Each battery of a cargo drone plugs into a socket in the body's wall. A plate on the outside finishes the opening and takes the screw heads.
- Datum: the socket's centre on the wall's outer face.
- The wall is 3 mm polypropylene. Its opening is 8.8 x 16.2 mm, upright.
- The socket's barrel, 8.2 x 15.6 mm with 2 mm corners, stands 2 mm out of the wall.
- Two M2.5 screws, 12.5 mm above and below the centre, pass plate and wall into the socket's flange inside. Their heads are 4.7 mm across.
- Flat wall reaches 10 mm to one side and 13 mm to the other.
- The plug is pushed in and pulled out by hand at every battery change, outdoors.
- The socket must be easy to find against a yellow body.
- 320 a year.

I cut the plate from 2 mm acetal sheet, so its face is flush with the end of the barrel and the plug seats on a level surface. Acetal takes up little water and insulates. The sheet is black, which stands out strongly from the yellow wall; white is nearly as bright as the wall, and would leave the socket hard to find. It is a UV-stabilised grade, because plain white acetal chalks and turns brittle in the sun.

The window is 8.5 x 15.9 mm: 0.15 mm of play round the barrel, and smaller than the wall's opening, so it hides the raw edge. An outline of 18 x 36 mm stays on the flat wall and laps the opening by 4.6 mm at each side. That spreads the screws' pressure over the softer polypropylene.

The screw holes are 2.9 mm, with 3.1 mm of material left toward the window and about 4 mm toward the ends. Everything is a flat outline, so laser cutting makes it in one step without a tool.

CAD program (build123d, mm):

```python
"""Socket plate."""

from build123d import *

CLEAR = {2.5: 2.9, 3: 3.4, 4: 4.5, 8: 9}  # clearance holes for M2.5 to M8
SEAM = 0.3
SOCKET_SCREW_Z = 12.5
SOCKET_PLATE = (18, 36, 2)  # black, UV-stabilised acetal sheet
XT60_W = 8.2
XT60_H = 15.6
XT60_R = 2

with BuildPart() as plate:
    with BuildSketch():
        RectangleRounded(*SOCKET_PLATE[:2], 1.5)
        RectangleRounded(XT60_W + SEAM, XT60_H + SEAM, XT60_R, mode=Mode.SUBTRACT)
        with Locations((0, -SOCKET_SCREW_Z), (0, SOCKET_SCREW_Z)):
            Circle(CLEAR[2.5] / 2, mode=Mode.SUBTRACT)
    extrude(amount=SOCKET_PLATE[2])

result = plate.part
```
